Four of these stand on a travelling carriage and carry the foot of a heavy robot arm.

- Below: a 40 mm steel deck. Its top is 327 mm above the floor.
- Above: the arm's cast foot. Measured from the arm's axis, each corner has two M20 screws, at 330 × 255 and 255 × 330 mm, reaching 30 mm below the foot. Two opposite corners also have a 16 mm dowel at 305 × 305, reaching 20 mm below it.
- Cables in clamps 26 mm high cross the deck under the foot, within 100 mm of its middle line.
- The foot may stand at most 450 mm above the floor.
- In a hard stop one corner is pulled up with as much as 50 kN.
- All four tops must lie in one plane.

Quantity: 480 a year.

The two screws share 50 kN, so each M20 carries 25 kN, or about 102 MPa on its 245 mm² stress area. The threads matter more: 30 mm of engagement is one and a half diameters, which suits mild steel.

That sets the height. The thread is 35 deep and its drill goes to 40, plus 5 for the point. A block 57 mm high keeps the whole hole above the weld and the deck. It also puts the foot at 384 mm and leaves 31 mm over the cable clamps.

The block is flame-cut from 60 mm plate, 150 × 150 with 12 mm corners, and centred 292 mm out each way. This leaves 37 mm or more from each screw's axis to the edge. The last 3 mm come off after welding, when all four tops are milled level and drilled on the carriage, so weld distortion does not reach the arm. The dowel hole is reamed right through, in all four blocks, so that they are alike.

The model, in build123d:

```python
"""Riser. The origin is the middle of its underside, on the deck; the arm's axis stands at x = y = -292."""

from collections import namedtuple
from math import acos, radians, sin, tan
from build123d import *

POINT = 118  # of a drill
PITCH = {3: 0.5, 4: 0.7, 5: 0.8, 6: 1, 8: 1.25, 10: 1.5, 12: 1.75, 16: 2, 20: 2.5}
TAP_DRILL = {3: 2.5, 4: 3.3, 5: 4.2, 6: 5, 8: 6.8, 10: 8.5, 12: 10.2, 16: 14, 20: 17.5, 30: 28}
RISER, RISER_T, RISER_AT = 150, 57, 292  # milled from 60 after welding
BASE_BOLT = (330, 255)
BASE_DOWEL = 305
CUT = Mode.SUBTRACT


def corners(w, h, x=0, y=0):
    return [(x + i * w / 2, y + j * h / 2) for i, j in ((1, 1), (-1, 1), (-1, -1), (1, -1))]


def moved_to(x, y, points):
    return [(x + u, y + v) for u, v in points]


def on(plane, points, height=0):
    return [plane.location * Pos(x, y, height) for x, y in points]


def outline(points, radius=0):
    """A face from corners (x, y) or (x, y, corner radius)."""
    spots, stops = [Vector(*p[:2]) for p in points], []
    for k, p in enumerate(spots):
        r = points[k][2] if len(points[k]) > 2 else radius
        u, v = (spots[k - 1] - p).normalized(), (spots[(k + 1) % len(spots)] - p).normalized()
        half = acos(max(-1, u.dot(v))) / 2
        stops.append([p + u * (r / tan(half)), p + (u + v).normalized() * (r / sin(half) - r), p + v * (r / tan(half))] if r else [p])
    edges = []
    for here, ahead in zip(stops, stops[1:] + stops[:1]):
        edges += [Edge.make_three_point_arc(*here)] if len(here) > 1 else []
        edges.append(Edge.make_line(here[-1], ahead[0]))
    return upward(edges)


def upward(edges):
    """The face inside the edges, looking along +z."""
    face = Face(Wire(edges))
    return face if face.normal_at().Z > 0 else Face(Wire([e.reversed() for e in edges[::-1]]))


def slab(face, low, high, at=Plane.XY, taper=0, mode=Mode.ADD):
    """Extrudes a face from one height over the plane to another, narrowing by taper."""
    sketch = face.moved(at.offset(low).location)
    extrude(sketch if high > low else -sketch, abs(high - low), taper=taper, mode=mode)


Holes = namedtuple("Holes", "places d depth thread thread_depth pitch counterbore countersink ream", defaults=(0, 0, 0, 0, 0, False))


def tapped(places, size, depth, pitch=0):
    pitch = pitch or PITCH[size]
    return Holes(places, TAP_DRILL[size], depth + 2 * pitch, size, depth, pitch)


def reamed(places, d, depth):
    return Holes(places, d, depth, ream=True)


def drill(*patterns):
    for h in patterns:
        r = h.d / 2
        side = [(h.thread / 2, 0), (h.thread / 2, -h.thread_depth), (r, -h.thread_depth)] if h.thread else [(r, 0)]
        if h.counterbore:
            side = [(h.counterbore[0] / 2, 0), (h.counterbore[0] / 2, -h.counterbore[1]), (side[0][0], -h.counterbore[1]), *side[1:]]
        if h.countersink:
            side = [(h.countersink / 2, 0), (r, r - h.countersink / 2)]
        section = outline([(0, 0), *side, (r, -h.depth), (0, -h.depth - r / tan(radians(POINT / 2)))])
        tool = Solid.revolve(section.moved(Plane.XZ.location), 360, Axis.Z)
        add([tool.moved(p) for p in h.places], mode=CUT)


RISER_HOLES = [
    tapped(on(Plane.XY, moved_to(-RISER_AT, -RISER_AT, (BASE_BOLT, BASE_BOLT[::-1])), RISER_T), 20, 35),
    reamed(on(Plane.XY, [(BASE_DOWEL - RISER_AT,) * 2], RISER_T), 16, RISER_T + 1),
]

with BuildPart() as p:
    slab(outline(corners(RISER, RISER), 12), 0, RISER_T)
    drill(*RISER_HOLES)

result = p.part
```
